- Covers a motor's terminals and takes in its cables; IP64. Sizes from the motor's flat top, x and y from the box's centre.
- Fixing: four M5 threads on a 62 square. A 2 mm sponge gasket lies under it, squeezed to 1.3; the box must be earthed to the bare top.
- Terminals already stand on the motor within x = ±37 and y = -18 to 24, up to 17 high, and need reaching from above. The motor's leads rise through a window beside them, whose grommet lies within x = ±24 and y = 8 to 36, 1 high; it must stay open and within the seal.
- Power entry M32 x 1.5, collar 38 across, and a signal connector on M20 x 1.5, side by side on one wall. Brake entry M12 x 1.5 on a neighbouring wall.
- Some machines need the entries turned to another side.
- Lid: 104 x 106, four M4 screws at (±45, ±46), on its own sponge gasket.
- 5,000 a year.

The terminals belong to the motor, so the box is a frame with an open floor, 76 mm square between four screw lugs. Floor, gasket land and screws are all square, which lets it mount in four positions.

A380 die casting suits the volume. The walls are 3.5 mm and lean 6.5°, but entries need a flat face, so the front has an upright pad. The 38 mm collar has to lie on it, which sets the height of 44.2. At the M32 entry the leaning inside leaves 4.5 mm of thread at the top and 8 at the bottom; the connector's boss adds 4. The brake's entry has a pad inside the wall. A slide in the die forms the entries' wall.

Under each lug a stop 1.3 mm high limits the gasket's squeeze and earths the box on bare metal. The rim is faced for the lid's gasket, and bosses in the corners take the lid's screws, 10 mm deep.

The part in CadQuery (millimetres):

```python
"""Terminal box."""

from math import radians, tan
import cadquery as cq

FRAME = 142
STOCK = 0.8
PITCH = {3: 0.5, 4: 0.7, 5: 0.8, 6: 1, 8: 1.25}
CLEAR = {3: 3.4, 4: 4.5, 5: 5.5, 6: 6.6}
DRILL_POINT = 140
GASKET_GAP = 1.3
BOX_W = 103
BOX_L = 105
BOX_R = 5
BOX_TAPER = 6.5
BOX_WALL = 3.5
BOX_BOTTOM, BOX_TOP, BOX_FLOOR, FOOT, FOOT_R = 2.5, 44.2, 5.5, 86, 6
PAD_W, PAD_Y = 86, -53
GLAND_AT = (-22, 24)
GLAND_THREAD = 32
SOCKET_AT, SOCKET_THREAD, SOCKET_BOSS, SOCKET_BOSS_H = (21, 23.5), 20, 30, 4
SIDE_AT, SIDE_THREAD, SIDE_SEAT, SIDE_SPOT, SIDE_PAD = (-17, 21.5), 12, 47.5, 20, 42
BOX_SQUARE, BOX_STOP, BOX_OPENING, BOX_LUG = 62, 8.5, 76, 6
LID_SCREW = (45, 46)
SIGNS = [(1, 1), (-1, 1), (-1, -1), (1, -1)]
LID_SCREWS = [(LID_SCREW[0] * i, LID_SCREW[1] * j) for i, j in SIGNS]
BOX_SCREWS = [(BOX_SQUARE / 2 * i, BOX_SQUARE / 2 * j) for i, j in SIGNS]


def level(z):
    return cq.Workplane("XY", origin=(0, 0, z))


def outline(points):
    """The face within corners (u, v, corner radius)."""
    corners = [point[:2] for point in points]
    face = cq.Sketch().polygon(corners + corners[:1])
    for u, v, radius in points:
        face = face.reset().vertices(cq.selectors.NearestToPointSelector((u, v, 0))).fillet(radius)
    return face.reset()


def cone(plane, d0, d1, z0, z1):
    """A cast boss."""
    return (
        plane.workplane(offset=z0)
        .circle(d0 / 2)
        .workplane(offset=z1 - z0)
        .circle(d1 / 2)
        .loft(ruled=True)
    )


def rounded_block(plane, width, length, radius, height, taper):
    """A drafted block with rounded corners; it narrows with a positive taper."""
    grown = -abs(height) * tan(radians(taper))
    near = cq.Sketch().rect(width, length).vertices().fillet(radius).reset()
    far = (
        cq.Sketch()
        .rect(width + 2 * grown, length + 2 * grown)
        .vertices()
        .fillet(radius + grown)
        .reset()
    )
    return plane.placeSketch(near, far.moved(cq.Location((0, 0, height)))).loft(ruled=True)


def point_of(d):
    return d / 2 / tan(radians(DRILL_POINT / 2))


def tap_drill(d):
    return round(d - PITCH[d], 1)


def drilled_depth(d, depth):
    """A blind tapped hole is drilled three pitches deeper than its thread."""
    return depth + 3 * PITCH[d]


def blind_hole(d, depth, drill, drill_depth):
    """A tapped or reamed hole down from z = 0, and the drill's hole below it."""
    return (
        cq.Workplane("XZ")
        .polyline([
            (0, 1),
            (d / 2, 1),
            (d / 2, -depth),
            (drill / 2, -depth),
            (drill / 2, -drill_depth),
            (0, -drill_depth - point_of(drill)),
        ])
        .close()
        .revolve(360, (0, 0, 0), (0, 1, 0))
    )


def tapped(d, depth):
    return blind_hole(d, depth, tap_drill(d), drilled_depth(d, depth))


def notched(half_x, half_y, from_x, from_y, radius, inside=1.5):
    """Corners of a rectangle that gives way to a rounded boss in each corner."""
    corner = [(half_x, from_y, inside), (from_x, from_y, radius), (from_x, half_y, inside)]
    return [(x * i, y * j, r) for i, j in SIGNS for x, y, r in corner[:: i * j]]


LID_THREAD_L, LID_BOSS = 10, 4.3


def entry(at):
    """Z points out of the front wall."""
    return cq.Workplane("XZ", origin=(at[0], PAD_Y, at[1]))


SIDE_ENTRY = cq.Workplane("YZ", origin=(SIDE_SEAT, *SIDE_AT))


def tapered_block(width, length, radius, bottom):
    """Its top, at the box's rim, is width x length."""
    slope = 2 * tan(radians(BOX_TAPER))
    narrowed = (BOX_TOP - bottom) * slope
    widened = STOCK * slope
    return (
        level(bottom)
        .rect(width - narrowed, length - narrowed)
        .workplane(offset=BOX_TOP + STOCK - bottom)
        .rect(width + widened, length + widened)
        .loft(ruled=True)
        .edges("not #Z")
        .fillet(radius)
        .faces("<Z")
        .edges()
        .fillet(1.2)
    )


def floor_opening(grown=0):
    """Open between the four lugs of the box's screws."""
    half, lug = BOX_OPENING / 2 + grown, BOX_LUG - grown
    return outline(notched(half, half, BOX_SQUARE / 2 - lug, BOX_SQUARE / 2 - lug, lug, 2 + grown))


box = tapered_block(BOX_W, BOX_L, BOX_R, BOX_BOTTOM)
box = box.union(rounded_block(level(GASKET_GAP), FOOT, FOOT, FOOT_R, BOX_BOTTOM, -5))
for x, y in BOX_SCREWS:  # stops, which earth the box on the bare housing
    box = box.union(cone(level(0), BOX_STOP - 0.2, BOX_STOP, 0, GASKET_GAP).translate((x, y, 0)))
pad = entry((0, (BOX_BOTTOM + BOX_TOP) / 2))
box = box.union(rounded_block(pad, PAD_W, BOX_TOP - BOX_BOTTOM - 1.6, 1, -8, -3))
box = box.union(cone(entry(SOCKET_AT), SOCKET_BOSS + 0.8, SOCKET_BOSS, -1, SOCKET_BOSS_H))

# inside
inside = tapered_block(BOX_W - 2 * BOX_WALL, BOX_L - 2 * BOX_WALL, 2, BOX_FLOOR)
lid_boss = rounded_block(level(BOX_TOP + STOCK), 20, 20, LID_BOSS, -BOX_TOP, -1.5)
for i, j in SIGNS:
    inside = inside.cut(
        lid_boss.translate((i * (LID_SCREW[0] - LID_BOSS + 10), j * (LID_SCREW[1] - LID_BOSS + 10), 0))
    )
side_pad = rounded_block(
    level(BOX_FLOOR), 16, SIDE_SPOT + 2, 2, SIDE_AT[1] + SIDE_SPOT / 2 + 1 - BOX_FLOOR, 1.5
)
inside = inside.cut(side_pad.translate((SIDE_PAD + 7.5, SIDE_AT[0], 0)))
box = box.cut(inside)

opening = (
    level(GASKET_GAP)
    .placeSketch(
        floor_opening(),
        floor_opening(BOX_FLOOR * tan(radians(4))).moved(cq.Location((0, 0, BOX_FLOOR))),
    )
    .loft(ruled=True)
)
box = box.cut(opening)

box = box.cut(level(BOX_TOP).box(FRAME, FRAME, 2, centered=(True, True, False)))
for x, y in LID_SCREWS:
    box = box.cut(tapped(4, LID_THREAD_L).translate((x, y, BOX_TOP)))
box = box.cut(level(0).pushPoints(BOX_SCREWS).circle(CLEAR[5] / 2).extrude(BOX_FLOOR + 1))
for at, thread in ((GLAND_AT, GLAND_THREAD), (SOCKET_AT, SOCKET_THREAD)):
    box = box.cut(entry(at).workplane(offset=-11).circle(thread / 2).extrude(11 + SOCKET_BOSS_H + 1))
box = box.cut(SIDE_ENTRY.workplane(offset=-8).circle(SIDE_THREAD / 2).extrude(9))
box = box.cut(SIDE_ENTRY.workplane(offset=0).circle(SIDE_SPOT / 2).extrude(5))

result = box
```
